Cleaners rinse the dirty-water tank of our robot every day through a hand hole in its rear wall. The tank sits inside a plastic shell, so the hole needs a passage to the outside.

The tank is HDPE with an 8 mm wall, flat and upright at this place. Its hole is 150 mm across, centred 130 mm above the tank's bottom. The passage must end 133 mm behind the wall, just proud of the shell, whose opening is 176 mm across. An expanding rubber plug for a 150 mm bore closes it; the plug's rim, 180 across, covers the shell's opening.

The tank holds water 370 mm deep at most, and runs at up to 6 kPa of vacuum. Hands, hoses and brushes go in and out. The tank can shift a few millimetres in the shell. 200 a year.

The passage has to be watertight with the tank for years, and HDPE can be relied on only when welded to HDPE. So it is a length of HDPE pipe, welded round the hole.

Pipe of 160 mm with a 5 mm wall has the 150 mm bore that plug and hole need. Nothing narrows the way, and there is no step where dirt can settle. The pipe is sawn square to 133 mm, with no moulding tool and no machining. The saw leaves sharp edges, and bare arms rub on the outer end every day. So both edges there are scraped round by 1 mm before the pipe is welded on, which leaves 3 mm of the rim flat under the plug.

Pressure is small: 6 kPa of vacuum on a 160 mm pipe gives 0.006 × 80 / 5 = 0.1 MPa in the wall. The 5 mm are there for the weld, for the plug's outward push and for arms leaning on the rim.

Outside, the pipe has 8 mm to the shell all round, so the tank can shift without the shell loading the weld.

CAD program (build123d, mm):

```python
"""Clean-out neck. z = 0 lies on the tank's rear wall, and z runs rearward, out through the shell."""

from build123d import *

DIRTY_TANK = (750, 745, 370)
DIRTY_Y = 157.5
CLEAN_OUT = (160, 5)
CLEAN_OUT_END = 663


def shape(points, radius=0):
    """A face through corner points, all rounded, or each by the radius that follows it."""
    area = sum(a[0] * b[1] - a[1] * b[0] for a, b in zip(points, [*points[1:], points[0]]))
    with BuildSketch() as s:
        Polygon(*[p[:2] for p in (points if area > 0 else points[::-1])], align=None)
        for p in points:
            if r := (p[2] if len(p) > 2 else radius):
                fillet(s.vertices().sort_by_distance((p[0], p[1], 0))[0], r)
    return s.sketch


def turned(profile):
    """A solid of revolution about z, from its (r, z) outline."""
    with BuildPart() as p:
        revolve(Plane.XZ * shape(profile), Axis.Z)
    return p.part


outer = CLEAN_OUT[0]
bore = CLEAN_OUT[0] - 2 * CLEAN_OUT[1]
low = 0
high = CLEAN_OUT_END - DIRTY_Y - DIRTY_TANK[1] / 2
rim_r = 1  # both edges of the outer end are scraped round, for bare arms

result = turned([(bore / 2, low), (outer / 2, low), (outer / 2, high, rim_r), (bore / 2, high, rim_r)])
```
